This lid closes the slide-in battery of a small drone; 60,000 are needed a year. In mm, with x right, y forward and z up, it meets a tray at z 22, whose long walls carry a lip 0.6 high and whose full-height rear wall ends at y -41.9, or -41.7 at its corners. The cell's top is at z 26.2, under a 0.8 foam pad. A charge board has its top at z 19.8, with an upright USB-C socket (8.94 x 3.26) at (0, 22) reaching z 27.8 and a lamp at (-9.7, 22.8). The board's two-blade socket, which feeds the drone, fills x ±5 and z 19.8 to 24.6 and reaches y 28.9. Screws of 1.4 x 5 enter the tray at (-9.7, -39.6), in a boss that ends at z 19.8, and at (9.7, 24.6), through the board. The tray's thumb latch has its top at z 14.2 near y -38.6 and must not be lifted as far as the cell, which starts at z 16.7 and y -37.1. The drone's tunnel leaves ±13.55 at the sides, z 27.9 above and y 29 ahead.

The tunnel leaves little above the pack, so the lid's top lies at z 27.8, flush with the socket's mouth, and nothing stands proud of it. Its 1 mm ABS wall squeezes the foam by 0.2 mm, which holds the cell still.

The socket passes through a slot of 9.2 x 3.5 mm and the lamp shows through a 1.5 mm hole. The front wall is cut away 10.3 mm wide, up to z 24.7, for the two-blade socket. Pulling out a charging plug lifts the board, so a thin post reaches down to its top on the side away from the screw.

The screws sit in deep posts that end at z 19.8. One of them clamps the board as well. Their heads are sunk well below the top. Fully round, the rear post would reach y -42.04 and bite up to 0.05 mm into the tray's rear wall. So it has a flat, drafted from y -41.79 at its root to -41.7 at its foot, which clears the wall by at least 0.1 mm and leaves over 0.6 mm beside the screw's head.

Behind the cell a cross rib reaches down to z 16.7. It stops the latch after 2.5 mm, before it can press on the cell. Grooves inside the long walls take the tray's lips, and a 1 mm chamfer at the front finds the tunnel's mouth.

The part in CadQuery (millimetres):

```python
"""Battery lid."""

import math
import cadquery as cq

THIN = 1.0  # wall of the battery case
DRAFT = 0.7  # bosses, ribs and bores
CLOSE_FIT = 0.1  # play above the tray's lips
LEAD_IN = 0.3
SMALL_CLEAR = 1.6
SMALL_HEAD = 2.9
PACK_X, PACK_Y, PACK_Z, PACK_SEAM = 13.5, (-43, 29), (14.5, 27.8), 22
PACK_SCREWS = [(-9.7, -39.6), (9.7, 24.6)]
PACK_NOSE, PACK_LIP = 1, 0.6  # chamfer by which it finds the mouth; step between tray and lid
LATCH_TOP = (15.9, 15.1, 14.2)
LATCH_ROOM, LATCH_STOP_Y = 2.5, -38.6  # a rib of the lid stops the latch short of the cell
CELL_Y = -9.1
USB_Y = 22
CHARGE_LAMP = (-9.7, 22.8)
CHARGER_Z = 19
CHARGER_POST = (-8.7, 21.1)
SOCKET_X = 5
SOCKET_Z = (19.8, 24.6)
CARD_T = 0.8


def slope(angle):
    return math.tan(math.radians(angle))


def peg(point, root, tip, d):
    """A drafted boss or core pin, pointing down, with diameter d at its tip."""
    length = root - tip
    return cq.Solid.makeCone(d / 2 + length * slope(DRAFT), d / 2, length, cq.Vector(*point, root), cq.Vector(0, 0, -1))


def lid_body(inset):
    x, y0, y1 = PACK_X - 0.06, PACK_Y[0] + THIN + 0.35, PACK_Y[1] - 0.06
    outline = (
        cq.Workplane("XY", origin=(0, 0, PACK_SEAM - inset))
        .polyline([
            (x, y0), (x, y1 - PACK_NOSE), (x - PACK_NOSE, y1),
            (-x + PACK_NOSE, y1), (-x, y1 - PACK_NOSE), (-x, y0),
        ])
        .close()
    )
    if inset:
        # The outline is true at the seam, and the sides lean by 1 degree
        outline = outline.offset2D(-inset * (1 - slope(1)), "intersection")
    body = outline.extrude(PACK_Z[1] - PACK_SEAM, taper=1)

    y = PACK_Y[1] - PACK_NOSE - 0.15 - inset / math.sqrt(2)
    z = PACK_Z[1] - inset / math.sqrt(2)
    bevel = (
        cq.Workplane("YZ")
        .polyline([(y - 5, z + 5), (y + 5, z - 5), (y + 5, z + 5)])
        .close()
        .extrude(20, both=True)
    )
    return body.cut(bevel)


def lip_rebates():
    # The inner half of each long wall of the tray rises into the lid
    x, y0, y1 = PACK_X - 0.06, PACK_Y[0] + 6.5, PACK_Y[1] - 8
    middle = x - 0.75 * THIN - 0.15
    return (
        cq.Workplane("XY", origin=(0, (y0 + y1) / 2, PACK_SEAM - 0.2))
        .pushPoints([(-middle, 0), (middle, 0)])
        .rect(THIN / 2 + 0.3, y1 - y0 + 2 * LEAD_IN)
        .extrude(0.2 + PACK_LIP + CLOSE_FIT)
    )


def socket_window():
    return (
        cq.Workplane("XY", origin=(0, PACK_Y[1], SOCKET_Z[0] - 0.1))
        .rect(2 * (SOCKET_X + 0.15), 4)
        .extrude(SOCKET_Z[1] - SOCKET_Z[0] + 0.2)
    )


def make_battery_lid():
    top, foot = PACK_Z[1], CHARGER_Z + CARD_T
    lid = lid_body(0).faces(">Z").edges("|Y").chamfer(0.4)
    lid = lid.cut(lid_body(THIN)).cut(socket_window()).cut(lip_rebates())

    lid = lid.union(peg(CHARGER_POST, top - 0.5, foot, 1.2))  # holds the board's far side down against a pull on the USB plug
    for p in PACK_SCREWS:
        lid = lid.union(peg(p, top - 0.5, foot, SMALL_HEAD + 1.8))

    # a flat keeps the rear post off the tray's rear wall
    flat = (
        cq.Workplane("XY", origin=(0, PACK_Y[0] + (THIN + 0.3) / 2, foot))
        .rect(2 * PACK_X, THIN + 0.3)
    )
    # the flat leans with the draft of the post
    lid = lid.cut(flat.extrude(top - foot, taper=DRAFT))

    length = top - 0.5 - (LATCH_TOP[2] + LATCH_ROOM)
    spread = 2 * length * slope(DRAFT)
    latch_stop = (
        cq.Workplane("XY", origin=(0, LATCH_STOP_Y, top - 0.5))
        .workplane(invert=True)
        .rect(15 + spread, THIN + spread)
        .extrude(length, taper=DRAFT)
    )
    lid = lid.union(latch_stop)

    for p in PACK_SCREWS:
        lid = lid.cut(peg(p, top + 1, foot + 1.2, SMALL_HEAD))
    screw_holes = (
        cq.Workplane("XY", origin=(0, 0, foot - 1))
        .pushPoints(PACK_SCREWS)
        .circle(SMALL_CLEAR / 2)
        .extrude(top - foot + 1)
    )
    lid = lid.cut(screw_holes)

    # USB-C receptacle, 8.94 x 3.26
    usb = cq.Workplane("XY", origin=(0, USB_Y, top)).slot2D(9.2, 3.5).extrude(-THIN)
    lamp = cq.Workplane("XY", origin=(*CHARGE_LAMP, top)).circle(0.75).extrude(-THIN)
    recess = (
        cq.Workplane("XY", origin=(0, CELL_Y, top - 0.1))
        .rect(13, 26)
        .extrude(0.1)
        .edges("|Z")
        .fillet(1.5)
    )
    return lid.cut(usb).cut(lamp).cut(recess)


result = make_battery_lid()
```
